This piece stands between the metal base of an encoder and its sensor board, and holds the lamp that shines through the code disc. Heights are from the base's face.

The base has a 26 mm hub, and M3 screws come up through it on radius 33.5 at 0, 120 and 240 degrees, on into the board's standoffs. The glass disc is 52 mm across and turns between 18 and 19.5 mm. The sensor hangs 1.4 mm below the board, on radius 21 at 0 degrees, and must clear the disc by 0.5 mm. The board is 76 mm across, with 3.2 mm screw holes and two 2.1 mm locating holes on radius 32 at 150 and 330 degrees.

The lamp is a TO-46 can: 4.7 mm body, 6 high, with a 5.4 mm flange and a tab. It goes under the sensor and shines upward. Its two leads must get out at 30 degrees. It can reach 100 °C in there. Keep within 100 mm diameter. 3,000 a year.

The board's height follows from the parts: 19.5 + 0.5 + 1.4 = 21.4 mm. The piece has posts, pegs and a lamp socket at several heights. Machining all that 3,000 times a year costs more than a simple mould, so it is moulded, in PBT with 30 % glass, which stays stiff and keeps its size at 100 °C.

A 26.1 mm bore centres it on the hub. From a 2 mm floor rises a wall, 64 mm across at its top and thinning with its draft from 2.3 to 1.6 mm, which leaves about 4 mm round the disc. Three 7 mm posts take the screws and, with the wall, set the board's height, held within 0.11 mm. Two 2 mm pegs place the board, so the sensor's distance from the axis does not depend on loose screw holes. Its angle still does: the piece can turn on the hub by about 0.4 degrees either way before the screws stop it, so the encoder's zero must be set after they are tight.

The lamp's socket has a 5.6 mm seat for the flange at 9 mm, which puts the lamp's top 3 mm below the disc. A slit in its side takes the tab and lets the leads out, and they leave under the wall through a 3 x 4.5 mm arch at 30 degrees. All the tall walls have draft, and the mould needs no slides.

The part in CadQuery (millimetres):

```python
"""Emitter ring."""

import math
import cadquery as cq

FRONT_L = 44
STACK_AT = FRONT_L
STACK_L = 84
REAR_AT = STACK_AT + STACK_L
REAR_L = 72
HOUSING_AT = REAR_AT + REAR_L
HOUSING_L = 54
COVER_AT = HOUSING_AT + HOUSING_L
BASE_T = 5
BASE_HUB_D = 26
DISC_T = 1.5
DISC_AT = 277
TRACK_R = 21
OPTICAL_GAP, RETICLE, SENSOR = 0.5, (4, 4, 0.5), (5, 5, 0.9)  # chrome to chrome, with room for solder, glue and the bearings' preload
DETECTOR_AT = DISC_AT + DISC_T + OPTICAL_GAP + RETICLE[2] + SENSOR[2]
RING_AT, RING_D, RING_WALL, POST_R, POST_D, POST_ANGLES = COVER_AT + BASE_T, 64, 2, 33.5, 7, (0, 120, 240)
RING_H = DETECTOR_AT - RING_AT
PEG_D = 2
PEG_H = 2.5
PEG_POST_D = 4
PEG_ANGLES = (150, 330)
EMITTER_AT, EMITTER_SOCKET, EMITTER_SEAT_D, EMITTER_WAY_D, EMITTER_SLIT = 9, 12, 5.6, 3.8, 2.4
ARCH, ARCH_ANGLE = (3, 4.5), 30  # the emitter's leads pass under the ring's wall
BOARD_HOLE = 3.2


def tan(degrees):
    return math.tan(math.radians(degrees))


def polar(r, degrees):
    return r * math.cos(math.radians(degrees)), r * math.sin(math.radians(degrees))


def around(r, angles):
    return [polar(r, a) for a in angles]


POSTS = around(POST_R, POST_ANGLES)
PEGS = around(RING_D / 2, PEG_ANGLES)


def section(*points):
    """Revolves a half section (radius, z)."""
    return cq.Workplane("XZ").polyline(points).close().revolve(360, (0, 0, 0), (0, 1, 0))


def post(places, d, top, bottom, draft):
    """Drafted bosses, or the shapes of drafted holes, that are d across at top."""
    height = abs(top - bottom)
    cone = cq.Solid.makeCone(
        d / 2 + height * tan(draft), d / 2, height, cq.Vector(0, 0, bottom), cq.Vector(0, 0, math.copysign(1, top - bottom))
    )
    return cq.Workplane("XY").pushPoints(places).eachpoint(lambda loc: cone.moved(loc))


RING_BORE = BASE_HUB_D + 0.1


def socket():
    """The emitter's drafted boss, with a foot that runs out in the floor."""
    d, foot = EMITTER_SEAT_D + 2.6, 0.8
    wide = d / 2 + (EMITTER_SOCKET - RING_WALL) * tan(1)
    sunk, under = RING_WALL - 0.05, RING_WALL - 1
    return (
        section(
            (0, EMITTER_SOCKET),
            (d / 2, EMITTER_SOCKET),
            (wide, sunk),
            (wide + foot + 0.2, sunk),
            (wide + foot + 0.2, under),
            (0, under),
        )
        .edges(cq.selectors.RadiusNthSelector(1))
        .fillet(foot)
        .translate((TRACK_R, 0, 0))
    )


def arch():
    """The opening under the ring's wall, which the mould's lower half forms."""
    return (
        cq.Workplane("XY")
        .moveTo(RING_D / 2 - RING_WALL, 0)
        .rect(5 * RING_WALL, ARCH[0])
        .extrude(ARCH[1], taper=3)
        .rotate((0, 0, 0), (0, 0, 1), ARCH_ANGLE)
    )


def make_emitter_ring():
    r, lean = RING_D / 2, RING_H * tan(1)
    ring = (
        section(
            (RING_BORE / 2, 0),
            (r + lean, 0),
            (r, RING_H),
            (r - RING_WALL + lean, RING_H),
            (r - RING_WALL, RING_WALL),
            (RING_BORE / 2, RING_WALL),
        )
        .edges(cq.selectors.RadiusNthSelector(1))
        .fillet(1)
    )
    ring = (
        ring.union(post(POSTS, POST_D, RING_H, 0, 1))
        .cut(post(POSTS, BOARD_HOLE + 0.1, 0, RING_H, 0.6))
        .union(post(PEGS, PEG_POST_D, RING_H, 0, 0.6))
        .union(post(PEGS, PEG_D - 0.1, RING_H + PEG_H, RING_H, 1))
    )
    # the emitter's socket takes its flange, and is slit for its tab and leads
    emitter = [(TRACK_R, 0)]
    slit = (
        cq.Workplane("XY", origin=(0, 0, RING_WALL))
        .moveTo(TRACK_R, 3)
        .rect(EMITTER_SLIT, 6)
        .extrude(EMITTER_SOCKET, taper=-1)
    )
    return (
        ring.union(socket())
        .cut(post(emitter, EMITTER_SEAT_D, EMITTER_AT, EMITTER_SOCKET, 1))
        .cut(post(emitter, EMITTER_WAY_D, RING_WALL, EMITTER_AT, 1))
        .cut(slit)
        .cut(arch())
    )


result = make_emitter_ring()
```
